On top of a riddling machine's lift column, a bearing block of 280 × 120 mm carries the lifting screw. We need 120 a year of the part that joins block and column. Take the screw's axis as datum. The column is two channels with their webs outward, 224 mm apart over their outer faces, reaching from 49 in front to 51 behind. The screw, 40 mm across, passes through. The block is held by four M12 screws at ±122 sideways and ±36 fore and aft, which reach 15 mm below it, and located by two 8 mm pins at ±122 on the centre line. The screw pulls or pushes with up to 23.7 kN. A hanger plate stands 66 mm behind the axis. The air is damp.

When the screw pulls down, the block simply presses through this plate onto the channels. When it pushes up, the four screws pull at 5.9 kN each, 10 mm outside the channels' faces. That bends a 20 mm plate by only 11.9 kN × 10 mm a side, about 15 MPa. So thread length sets the thickness: 20 mm holds the screws' full 15 mm.

The outline is 290 × 120, which leaves 23 mm beyond the screws at the ends and 6 mm to the hanger behind. A 60 mm hole clears the screw by 10 all round.

The blank is plasma-cut from S235 plate. The threads and pin holes are made in a jig only after the plate is welded on the channels, so weld shrinkage can't shift the block off the column's middle. Then the column is galvanized, with the holes masked.

CAD program (CadQuery, mm):

```python
"""Head plate."""

import cadquery as cq

SLAB = 20
BLOCK_BOLTS = (122, 36)
BLOCK_DOWEL_X = 122
HEAD, HEAD_HOLE_D = (290, 120), 60


def four(x, y):
    return [(-x, -y), (x, -y), (x, y), (-x, y)]


result = (
    cq.Workplane("XY")
    .rect(*HEAD)
    .extrude(SLAB)
    .edges("|Z")
    .fillet(6)
    .cut(cq.Workplane("XY").circle(HEAD_HOLE_D / 2).extrude(SLAB))
    .cut(cq.Workplane("XY").pushPoints(four(*BLOCK_BOLTS)).circle(12 / 2).extrude(SLAB))
    .cut(
        cq.Workplane("XY")
        .pushPoints([(-BLOCK_DOWEL_X, 0), (BLOCK_DOWEL_X, 0)])
        .circle(8 / 2)
        .extrude(SLAB)
    )
)
```
